A cleaning robot backs up to its dock to be charged and emptied. This panel is the face that it meets.

Datum: the dock wall's front, on the duct's axis; x sideways, z up, distances "out" toward the robot.

- The wall is flat for x = ±66, up to z = 36. It has holes of 34 mm at the datum, 8 mm at x = ±36, and 3 mm at x = ±54, z = 21.
- An infrared beacon shines through the wall at z = 28, behind a 20 × 7 mm opening.
- Behind the wall, a duct's socket 28.2 mm across runs from 3.5 to 8.2 mm deep.
- Two charging pins with 5 mm barrels sit at x = ±36. Flange and barb grip 4.5 mm.
- A foam gasket 40 × 29 mm, 5 mm thick, is bonded round the duct and should be squeezed about 1.5 mm.
- At x = ±24 the robot's tail lies 2 mm behind its sealing face.

The robot pushes with up to 30 N. We need 60,000 a year.

The beacon settles the material: dark PC looks black but lets infrared through, so the panel needs no separate window. It also takes knocks from the robot.

A plate 128 × 50 mm and 2 mm thick covers the wall's holes, except for a gap 2 mm high at the bottom of the largest. Two pegs of 2.6 mm drop into the small holes and place it for bonding. A spigot 8 mm long, with a 24.6 mm bore, enters the duct's socket. Collars behind the plate bring the thickness at the charging pins to 4.4 mm, so flange and barb hold it.

The gasket's face stands 7 mm out. Two ribs at x = ±24 stand 7.4 mm out and stop the robot's tail, which is set back there, after the foam has given about 1.5 mm. They carry 15 N each on 3 × 8 mm, under 1 MPa. Everything is drawn along the spigot, so the mould needs no slides.

CAD program (build123d, mm):

```python
"""Dock panel. Drawn upright; its back lies on y = 0 and "out" is -y. The datum, on the duct's axis, is at z = 59 here."""

from build123d import *

def paired(*points):
    """Each point and its mirror image across the centre line."""
    return [(side * x, y) for x, y in points for side in (1, -1)]


DRAFT, DEEP = 1, 0.6  # degrees, on short and on deep walls
PORT_Z = 59
CONTACT_X = 36
DOCK_PANEL_HALF, DOCK_PANEL_Z = 64, (44, 94)
DOCK_PANEL_PEGS = paired((54, 80))


def rect(x0, x1, y0, y1, r=0):
    with BuildSketch() as s:
        with Locations(((x0 + x1) / 2, (y0 + y1) / 2)):
            RectangleRounded(abs(x1 - x0), abs(y1 - y0), r) if r else Rectangle(abs(x1 - x0), abs(y1 - y0))
    return s.sketch


def rects(points, w, h, r=0):
    with BuildSketch() as s:
        with Locations(*points):
            RectangleRounded(w, h, r) if r else Rectangle(w, h)
    return s.sketch


def discs(points, d):
    with BuildSketch() as s:
        with Locations(*points):
            Circle(d / 2)
    return s.sketch


def drafted(sketch, start, end, taper=DRAFT, along="Z"):
    """Solids drawn from start to end, whose sides lean in on the way. Along X the sketch is (y, z); along Y, (x, z)."""
    plane, way = {"X": (Plane.YZ, 1), "Y": (Plane.XZ, -1), "Z": (Plane.XY, 1)}[along]
    solids = []
    for face in sketch.faces():
        solid = Solid.extrude(face.moved(Pos(0, 0, way * start)), (0, 0, way * (end - start)))
        if taper:
            sides = [f for f in solid.faces() if abs(f.normal_at().Z) < 0.5]
            solid = solid.draft(sides, Plane((0, 0, way * start), z_dir=(0, 0, way * (end - start))), taper)
        solids.append(solid.moved(plane.location))
    return solids


def pad(sketch, start, end, taper=DRAFT, along="Z"):
    add(drafted(sketch, start, end, taper, along))


def pocket(sketch, start, end, taper=DRAFT, along="Z"):
    add(drafted(sketch, start, end, taper, along), mode=Mode.SUBTRACT)


SPIGOT_L = 8

with BuildPart() as p:
    pad(rect(-DOCK_PANEL_HALF, DOCK_PANEL_HALF, *DOCK_PANEL_Z, 4), 0, -2, 0, "Y")
    pad(discs([(0, PORT_Z)], 28.2), 0, SPIGOT_L, DEEP, "Y")
    pad(discs(paired((CONTACT_X, PORT_Z)), 7.6), 0, 2.4, 0, "Y")
    pad(discs(DOCK_PANEL_PEGS, 2.6), 0, 5, DRAFT, "Y")
    pad(rects(paired((24, PORT_Z)), 3, 8), -2, -7.4, DRAFT, "Y")  # stops for the robot's tail
    pocket(discs([(0, PORT_Z)], 24.6), -2, SPIGOT_L + 1, DEEP, "Y")
    pocket(discs(paired((CONTACT_X, PORT_Z)), 5), -3, 3, 0, "Y")

result = p.part
```
